The cover closes the top of a rotary table's gear housing, holds the upper output bearing and keeps the oil in. Heights are from the housing's top face. The housing has an 88 mm bore, 8 mm deep, and six M5 threads on a 100 mm circle; a selected shim, nominally 1 mm, lies under the cover. The bearing (40 × 68 × 15) sits from 4 to 19 mm below the face and loads the cover with up to 1.3 kN sideways. A 38 × 62 × 7 lip seal runs on the 38 mm shaft above it. An 82 mm gear turns 23 mm below the face, and a 40 mm spindle shoulder starts 7 mm above it. We make 2,000 a year.

Bearing, seal and spigot share one axis, so one piece carries all three. At 2,000 a year I die-cast it in A380 and turn the seats.

The 5 mm flange ends 6 mm above the housing, 1 mm short of the spindle's shoulder. Below it an 87.94 mm spigot centres the cover. Its groove gives a 2 mm O-ring 1.6 mm of room, a squeeze of one fifth, and works whatever shim is fitted.

A 77 mm hub reaches down round the bearing with a 4.5 mm wall and stops 4.5 mm above the gear. The load is light there: 1,300/(68 × 14.5) = 1.3 MPa. A 2.5 mm shoulder parts the bearing from the seal. Six curved pockets in the top take out the thick metal between seal and spigot and leave 3.5 mm beside the seal's bore.

The part in CadQuery (millimetres):

```python
"""Output cover."""

import math
import cadquery as cq

HALF = 42.5  # the housing's top face, measured from its mid-height, as are GEAR_SEAT, HIGH_SEAT and LID_Z
CLEAR = {5: 5.5, 6: 6.6, 8: 9}
LEAD = 0.5  # lead-in on the seats and the spigot
BLEND = 0.9
STOCK = 0.5  # on the machined faces of the die castings
DRAFT = 3
DEEP_DRAFT = 2
POCKET_R, POCKET_FOOT = 3, 1.5
LID_PCD = 100
LID_SCREWS = 6
LID_T = 5
LID_R = 50
LID_LOBE_R = 6
LID_SPIGOT_D, LID_SPIGOT, LID_HUB_D, LID_HUB = 88, 8, 77, 19.5
LID_PLAY = 0.06
LID_POCKET_R, LID_POCKET_W, LID_POCKET_ARC, LID_POCKET_DEEP = 37, 5, 47, 6.5
ORING_GROOVE_D = 84.8
ORING_GROOVE_W = 2.65
OUT_BEARING = (40, 68, 15)
OUT_SEAL = (38, 62, 7)
SEAL_DEEP, SEAL_STOP_D = 7.5, 58
SHIM_T = 1
GEAR_SEAT = (11, 23.5)
HIGH_SEAT = GEAR_SEAT[1] + OUT_BEARING[2]  # the output cover's shoulder
LID_Z = HALF + SHIM_T  # and its flange


def tan(degrees):
    return math.tan(math.radians(degrees))


def polar(r, degrees):
    return r * math.cos(math.radians(degrees)), r * math.sin(math.radians(degrees))


def polar_from(center, r, degrees):
    x, y = polar(r, degrees)
    return center[0] + x, center[1] + y


def turned(*profile, angle=360, axis=0):
    """The solid of a half section (radius, z)."""
    return cq.Workplane("XZ").polyline(profile).close().revolve(angle, (axis, 0, 0), (axis, 1, 0))


LID_SEAT = HIGH_SEAT - LID_Z  # the cover's origin is under its flange
LID_GROOVE = -(LID_SPIGOT + SHIM_T + ORING_GROOVE_W) / 2


def lid_outline():
    """A disc with a lobe at each screw, blended in with POCKET_R."""
    pitch, half_step = LID_PCD / 2, 180 / LID_SCREWS
    far, near = LID_R + POCKET_R, LID_LOBE_R + POCKET_R  # a blend's centre from the disc's and the lobe's
    root = math.degrees(math.acos((far**2 + pitch**2 - near**2) / (2 * far * pitch)))
    flank = math.degrees(math.acos((far**2 - pitch**2 - near**2) / (2 * pitch * near)))
    outline = cq.Workplane(origin=(0, 0, -STOCK)).moveTo(*polar(LID_R, root - half_step))
    for k in range(LID_SCREWS):
        angle = (2 * k + 1) * half_step
        lobe = polar(pitch, angle)
        outline = (
            outline.threePointArc(polar(LID_R, angle - half_step), polar(LID_R, angle - root))
            .tangentArcPoint(polar_from(lobe, LID_LOBE_R, angle - flank), relative=False)
            .threePointArc(polar(pitch + LID_LOBE_R, angle), polar_from(lobe, LID_LOBE_R, angle + flank))
            .tangentArcPoint(polar(LID_R, angle + root), relative=False)
        )
    return outline.close()


def output_cover_skin():
    spigot, hub = LID_SPIGOT_D / 2 + STOCK, LID_HUB_D / 2
    flange = lid_outline().extrude(LID_T + STOCK, taper=DRAFT).faces(">Z").edges().fillet(BLEND)
    body = turned(
        (0, 0),
        (spigot + STOCK, 0),
        (spigot, -LID_SPIGOT),
        (hub + (LID_HUB - LID_SPIGOT) * tan(DRAFT), -LID_SPIGOT),
        (hub, -LID_HUB),
        (0, -LID_HUB),
    )
    # the corner between hub and spigot
    body = body.edges("%CIRCLE").edges(cq.selectors.RadiusNthSelector(1)).fillet(POCKET_FOOT)
    return flange.union(body)


def lid_pocket():
    """A drafted arc slot, with rounded edges at its floor."""
    top, floor = LID_T, LID_T - LID_POCKET_DEEP
    wide = LID_POCKET_W / 2
    narrow = wide - LID_POCKET_DEEP * tan(DRAFT)
    arc = turned(
        (LID_POCKET_R - wide, top),
        (LID_POCKET_R + wide, top),
        (LID_POCKET_R + narrow, floor),
        (LID_POCKET_R - narrow, floor),
        angle=LID_POCKET_ARC,
    ).rotate((0, 0, 0), (0, 0, 1), -LID_POCKET_ARC / 2)
    end = turned(
        (LID_POCKET_R, top),
        (LID_POCKET_R + wide, top),
        (LID_POCKET_R + narrow, floor),
        (LID_POCKET_R, floor),
        angle=180,
        axis=LID_POCKET_R,
    ).rotate((0, 0, 0), (0, 0, 1), LID_POCKET_ARC / 2)
    return arc.union(end).union(end.mirror("XZ")).faces("<Z").edges().fillet(BLEND)


cover = output_cover_skin()

pocket = lid_pocket()
for k in range(LID_SCREWS):
    cover = cover.cut(pocket.rotate((0, 0, 0), (0, 0, 1), 360 * k / LID_SCREWS))

# flange face, spigot and O-ring groove
spigot, groove = (LID_SPIGOT_D - LID_PLAY) / 2, ORING_GROOVE_D / 2
cover = cover.cut(
    turned(
        (spigot, 0),
        (spigot, LID_GROOVE + ORING_GROOVE_W),
        (groove, LID_GROOVE + ORING_GROOVE_W),
        (groove, LID_GROOVE),
        (spigot, LID_GROOVE),
        (spigot, LEAD - LID_SPIGOT),
        (spigot - 2 * LEAD, -LID_SPIGOT - LEAD),
        (2 * LID_R, -LID_SPIGOT - LEAD),
        (2 * LID_R, 0),
    )
)

# bearing seat from below, seal seat from above; the seal's stop between them stays as cast
bearing, seal, stop = OUT_BEARING[1] / 2, OUT_SEAL[1] / 2, SEAL_STOP_D / 2
seal_floor = LID_T - SEAL_DEEP
cover = cover.cut(
    turned(
        (0, -LID_HUB),
        (bearing + LEAD, -LID_HUB),
        (bearing, LEAD - LID_HUB),
        (bearing, LID_SEAT),
        (stop - STOCK * tan(DEEP_DRAFT), LID_SEAT),
        (stop - (seal_floor - LID_SEAT + STOCK) * tan(DEEP_DRAFT), seal_floor),
        (seal, seal_floor),
        (seal, LID_T - LEAD),
        (seal + LEAD, LID_T),
        (0, LID_T),
    )
)

cover = (
    cover.copyWorkplane(cq.Workplane(origin=(0, 0, LID_T)))
    .polarArray(LID_PCD / 2, 180 / LID_SCREWS, 360, LID_SCREWS)
    .hole(CLEAR[5])
)

result = cover
```
